- Job: holds a sprung door handle shut on an indoor panel board, and frees it when a finger presses.
- Datum: axis of a 2 mm cross pin in the latch case; y up, z toward the user.
- Opening in the bezel: 13 mm wide, from y = 0.5, where it is half-round, to the handle's end at y = 14.2. Bezel face at z = 4.2.
- Case floor: z = −10.8. Two slots through it, 3.2 mm wide at x = ±3.4, run from y = −3 to 8 and continue forward under the bezel to z = 3.1.
- Return spring: 4.5 mm diameter, at y = 10.3, standing on the floor.
- Handle: a ledge across its end runs from y 16, z −4.1 to y 15, z −6.9. The handle's spring pushes it outward. Closing, it must push the button aside by itself.
- Finger force at most 30 N; a thumb may press with 60 N.
- 2,000 a year.

One small lever has to be push face, catch, pivot and stop. Zinc die casting forms all of these in one piece, where machining would be slow. Only the pin hole, which lies across the draw, is drilled. Chrome covers the face that fingers touch.

The face is 12.2 mm wide and flush with the bezel. All of it lies above the pin, so a press anywhere turns it the same way. Two 1.8 mm cheeks behind it reach under the bezel to the pin, and the spring stands in the 5 mm between them.

Each cheek has a tooth whose holding face is square to the line to the pin. The handle's push therefore goes into the pin and can't turn the button. Rocking 12° moves the teeth 16.4 × sin 12° = 3.4 mm, and about 2.7 takes them clear of the ledge. A slope in front of each tooth lets the closing handle press it aside.

Tails in the floor slots stop the button at rest. Pressed, the cheeks land on the floor, which takes the thumb's load.

CAD program (CadQuery, mm):

```python
"""Latch button. A lever: two cheeks carry its teeth and its pin; pressed, they land on the case's floor.

The origin is not the pin but the middle of the bezel, on the door's face; the pin's axis lies at y = -23.5, z = -1.2.
"""

import cadquery as cq

BEZEL_T = 3
POCKET_L = 46
LEVER_W = 12.2
BUTTON_TOP = -10.5
BUTTON_END = -22.6
DIMPLE_D = 9
DIMPLE_DEPTH = 0.6
CASE_W = 16
FACE_BACK = 0.8
DRAFT = 1
PIN_Z = -1.2
BUTTON_PIN_Y = -23.5
LEVER_BORE = 2.1
TOOTH = [(BUTTON_TOP, FACE_BACK), (BUTTON_TOP + 0.3, -4.2), (-8, -5.4), (-7.9, -6.2)]  # slope for the closing handle, then a lead-in
TAIL = [(-8.5, -7.8), (-12, -9.8), (-15.5, -9.8), (-15.6, -12.9), (-17.7, -12.9), (-18, -6), (-25.4, -3), (-25.6, FACE_BACK)]
CHEEK_X = 3.4
CHEEK_T = 1.8
SPRING_YS, SPIGOT_D = (8, -13.2), 2.6


def lever_face(square_end, round_end, spring_y):
    """The face of the handle or the button, flush with the bezel, with its spring's spigot."""
    centre = round_end - LEVER_W / 2 if round_end > square_end else round_end + LEVER_W / 2
    outline = (
        cq.Sketch()
        .push([(0, centre)])
        .circle(LEVER_W / 2)
        .reset()
        .push([(0, (centre + square_end) / 2)])
        .rect(LEVER_W, abs(centre - square_end))
        .reset()
        .clean()
    )
    face = (
        cq.Workplane("XY", origin=(0, 0, FACE_BACK))
        .placeSketch(outline)
        .extrude(BEZEL_T - FACE_BACK)
        .faces(">Z")
        .edges()
        .fillet(0.7)
    )
    spigot = cq.Solid.makeCone(SPIGOT_D / 3, SPIGOT_D / 2, 2, pnt=cq.Vector(0, spring_y, FACE_BACK - 2))
    return face.union(cq.Workplane(obj=spigot))


drilled = True

cheeks = (
    cq.Workplane("XY", origin=(0, 0, FACE_BACK))
    .pushPoints([(-CHEEK_X, BUTTON_TOP), (CHEEK_X, BUTTON_TOP)])
    .rect(CHEEK_T, POCKET_L)
    .extrude(-CASE_W, taper=DRAFT)
)
ball = DIMPLE_D ** 2 / (8 * DIMPLE_DEPTH) + DIMPLE_DEPTH / 2
dimple = cq.Workplane(
    "XY", origin=(0, (BUTTON_TOP + BUTTON_END) / 2, BEZEL_T - DIMPLE_DEPTH + ball)
).sphere(ball, direct=(0, 1, 0))

button = (
    cq.Workplane("YZ")
    .polyline(TOOTH + TAIL)
    .close()
    .extrude(LEVER_W / 2, both=True)
    .intersect(cheeks)
    .union(lever_face(BUTTON_TOP, BUTTON_END, SPRING_YS[1]))
    .cut(dimple)
)
if drilled:
    bore = (
        cq.Workplane("YZ", origin=(0, BUTTON_PIN_Y, PIN_Z))
        .circle(LEVER_BORE / 2)
        .extrude(CASE_W / 2, both=True)
    )
    button = button.cut(bore)

result = button
```
